All the thrust of a small screw axis, 3,400 N at peak in both directions, passes through this block into the end of a 40 x 40 mm profile. With y 0 at the profile's end and z 0 at its underside, the screw runs at z 26 and its 6 x 19 x 12 thrust bearing lies from y 5.5 to 17.5. An M24 x 1 retainer, 7.4 long, clamps the outer ring from outside. A locknut inside the retainer has radial set screws at y 21 that need a key. The profile offers M3 threads at (±14, 37.5) and (±14.5, 3.5), and 3 mm dowels standing out 4 mm at (±9.5, 3.5). A rubber stop plugs into a 16 mm bore at y 0, its 2.4 mm peg 10.5 above the axis. A cover strip at z 39.8 is clamped against a face at y 8 with M3 screws at (±14, 45.5). Switch nuts enter side slots at z 35. We need 1,000 a year.

Thrust toward the profile rests on a shoulder; thrust away from it rests on the retainer's thread. I cut thread, bearing seat and shoulder from outside in one set-up, so that the bearing sits square. The material is 6061-T6, milled.

The shoulder touches the outer ring between 16.5 and 18.4 mm, about 52 mm², so the peak presses it with 65 MPa. The M24 thread is tapped 9 mm deep, because a tap's tip leaves about three pitches unfinished and the retainer needs full thread to 5.3 mm. The block is 25 mm thick, which sinks the retainer just under the outer face.

Thrust away from the profile loads each upper screw with 1,125 N, since the axis lies nearer to that pair. One M3 hole at y 21 does two jobs: a key reaches the locknut's screws through it, then a third set screw locks the retainer. A step at the top holds the strip's end, and side notches admit the switch nuts.

The model, in build123d:

```python
"""End block."""

import math
from build123d import *

AXIS_Z = 26
LEAD_IN = 0.4
PITCH = {2.5: 0.45, 3: 0.5, 4: 0.7}
FINE_PITCH = 1
M3_CLEAR = 3.4
TAP_LEAD = 3  # pitches at a tap's tip that leave no full thread
DRILL_POINT = 140
HOLE_BREAK = 0.15
SWITCH_Z = 35
STRIP_Z = 39.8
BLOCK_SCREWS = [(-14, 37.5), (14, 37.5), (-14.5, 3.5), (14.5, 3.5)]
DOWEL_D, DOWEL_L, DOWEL_IN, DOWEL_X, DOWEL_Z = 3, 10, 6, 9.5, 3.5
DOWEL_PLAY = 0.01
END_T = 25
BLOCK_W, BLOCK_Z0, BLOCK_Z1 = 39.5, 0.5, 48.5
SHOULDER_Z, SHOULDER_R, CREST_W, CREST_R = 39.5, 5.5, 33.5, 2
BLOCK_BREAK = 0.5
HEAD_SINK, HEAD_BORE = 3.2, 6.2
STEP_L = 8
NOTCH_W, NOTCH_L, NOTCH_DEPTH = 6, 8, 3.2
END_SET_Y = 21
CLAMP_SCREW_X, CLAMP_SCREW_Z, CLAMP_THREAD = 14, 45.5, 7.6
FIXED_BEARING, FIXED_Y = (6, 19, 12, 12, 16.5), 5.5
FIXED_END = FIXED_Y + FIXED_BEARING[2]  # from the profile to the fixed bearing's outer face
THROUGH_D = 16
RETAINER_D = 24
RETAINER_NOSE = (18.8, 1.5)  # reaches the outer ring ahead of the thread
RETAINER_THREAD = END_T - FIXED_END - RETAINER_NOSE[1] + TAP_LEAD * FINE_PITCH  # full thread to 6; the retainer's last full crest lies 5.3 deep
RETAINER_CORE = RETAINER_THREAD + 1.5 * FINE_PITCH
BUFFER_PEG_AT = 10.5
BUFFER_PEG_HOLE = (2.5, 3.5)
DOWN = (Align.CENTER, Align.CENTER, Align.MAX)


def facing_y(y, way=1):
    """A face across the axis that looks along +y or -y. Its own x and y are the product's x and z, mirrored in x when it looks along +y."""
    return Plane(origin=(0, y, 0), x_dir=(-way, 0, 0), z_dir=(0, way, 0))


def facing_x(x, y=0, z=0):
    """A point on a side face, looking outward."""
    return Plane(origin=(x, y, z), x_dir=(0, 1, 0), z_dir=(math.copysign(1, x), 0, 0))


def symmetric(half):
    """A section from the corners (x, z, radius) of its right half."""
    corners = [*half, *[(-x, z, r) for x, z, r in reversed(half)]]
    with BuildSketch() as section:
        with BuildLine():
            Polyline(*[c[:2] for c in corners], close=True)
        make_face()
        for x, z, r in corners:
            if r:
                fillet(section.vertices().sort_by_distance((x, z, 0))[0], r)
    return section.sketch


def turned(outline):
    """A solid of revolution about z, from its corners (radius, z)."""
    with BuildPart() as solid:
        with BuildSketch(Plane.XZ):
            with BuildLine():
                Polyline(*outline, close=True)
            make_face()
        revolve(axis=Axis.Z)
    return solid.part


def point_of(d):
    return d / 2 / math.tan(math.radians(DRILL_POINT / 2))


def drill_depth(d, thread):
    """The full diameter of the core hole ends 1.5 pitches and a little under the tap."""
    return round(thread + 1.5 * PITCH[d] + 0.1, 1)


def drilled(d, depth):
    """The room of a blind drilled hole, from z = 0 downward."""
    return turned([(0, 0), (d / 2, 0), (d / 2, -depth), (0, -depth - point_of(d))])


def reamed(d, depth):
    """The room of a blind reamed hole with a broken mouth, from z = 0 downward."""
    return turned([(0, 0), (d / 2 + HOLE_BREAK, 0), (d / 2, -HOLE_BREAK), (d / 2, -depth), (0, -depth - point_of(d))])


def tapped(d, thread):
    """The room of a blind tapped hole, from z = 0 downward."""
    r, core, deep = d / 2, (d - PITCH[d]) / 2, drill_depth(d, thread)
    return turned([(0, 0), (r + HOLE_BREAK, 0), (r, -HOLE_BREAK), (r, -thread), (core, -thread), (core, -deep), (0, -deep - point_of(2 * core))])


DOWELS = [(-DOWEL_X, DOWEL_Z), (DOWEL_X, DOWEL_Z)]


def block_section():
    side, crest = BLOCK_W / 2, CREST_W / 2
    return symmetric([(side, BLOCK_Z0, 2 * BLOCK_BREAK), (side, SHOULDER_Z, 2 * BLOCK_BREAK), (crest, SHOULDER_Z + side - crest, SHOULDER_R), (crest, BLOCK_Z1, CREST_R)])


CLAMP_SCREWS = [(-CLAMP_SCREW_X, CLAMP_SCREW_Z), (CLAMP_SCREW_X, CLAMP_SCREW_Z)]
DOWEL_HOLE = DOWEL_L - DOWEL_IN + 1.5


def plain_block(thickness, way):
    """The block before its bearing bore and side hole are cut. The face on the profile is y = 0, and the block extends along y by way."""
    inner, outer = facing_y(0, -way), facing_y(way * thickness, way)
    with BuildPart() as block:
        with BuildSketch(outer):
            add(block_section())
        extrude(amount=-thickness)
        chamfer(block.faces().sort_by(Axis((0, 0, 0), (0, way, 0)))[-1].edges(), BLOCK_BREAK)
        with BuildSketch(inner):  # step for the strip clamp
            with Locations((0, STRIP_Z)):
                Rectangle(BLOCK_W, BLOCK_Z1, align=(Align.CENTER, Align.MIN))
        extrude(amount=-STEP_L, mode=Mode.SUBTRACT)
        with Locations(inner.offset(-STEP_L)):
            with Locations(*CLAMP_SCREWS):
                add(tapped(3, CLAMP_THREAD), mode=Mode.SUBTRACT)
        with Locations(inner):
            with Locations(*DOWELS):
                add(reamed(DOWEL_D + DOWEL_PLAY, DOWEL_HOLE), mode=Mode.SUBTRACT)
            with Locations((0, AXIS_Z + BUFFER_PEG_AT)):
                add(drilled(*BUFFER_PEG_HOLE), mode=Mode.SUBTRACT)
        with Locations(outer):
            with Locations(*BLOCK_SCREWS):
                CounterBoreHole(M3_CLEAR / 2, HEAD_BORE / 2, HEAD_SINK)
        with BuildSketch(outer):  # the lower counterbores are open to the underside
            with Locations(*BLOCK_SCREWS[2:]):
                Rectangle(HEAD_BORE, HEAD_BORE, align=(Align.CENTER, Align.MAX))
        extrude(amount=-HEAD_SINK, mode=Mode.SUBTRACT)
        with BuildSketch(facing_x(BLOCK_W / 2, 0, SWITCH_Z), facing_x(-BLOCK_W / 2, 0, SWITCH_Z)):  # the nut of a switch holder enters its slot here
            SlotOverall(2 * NOTCH_L, NOTCH_W)
        extrude(amount=-NOTCH_DEPTH, mode=Mode.SUBTRACT)
    return block.part


thread, core, seat, through = RETAINER_D / 2, (RETAINER_D - FINE_PITCH) / 2, FIXED_BEARING[1] / 2, THROUGH_D / 2
with BuildPart() as block:
    add(plain_block(END_T, 1))
    with Locations(facing_y(END_T)):
        with Locations((0, AXIS_Z)):  # from outside: M24 x 1 for the retainer, the bearing's seat and its shoulder
            add(turned([(0, 0), (thread, 0), (thread, -RETAINER_THREAD), (core, -RETAINER_THREAD), (core, -RETAINER_CORE), (seat + LEAD_IN, -RETAINER_CORE), (seat, -RETAINER_CORE - LEAD_IN),
                        (seat, FIXED_Y - END_T), (through, FIXED_Y - END_T), (through, LEAD_IN - END_T), (through + LEAD_IN, -END_T), (0, -END_T)]), mode=Mode.SUBTRACT)
    with Locations(facing_x(BLOCK_W / 2, END_SET_Y, AXIS_Z)):  # M3: a key reaches the locknut's set screws here, then a third one locks the retainer
        Cylinder(3 / 2, BLOCK_W / 2, align=DOWN, mode=Mode.SUBTRACT)

result = block.part
```
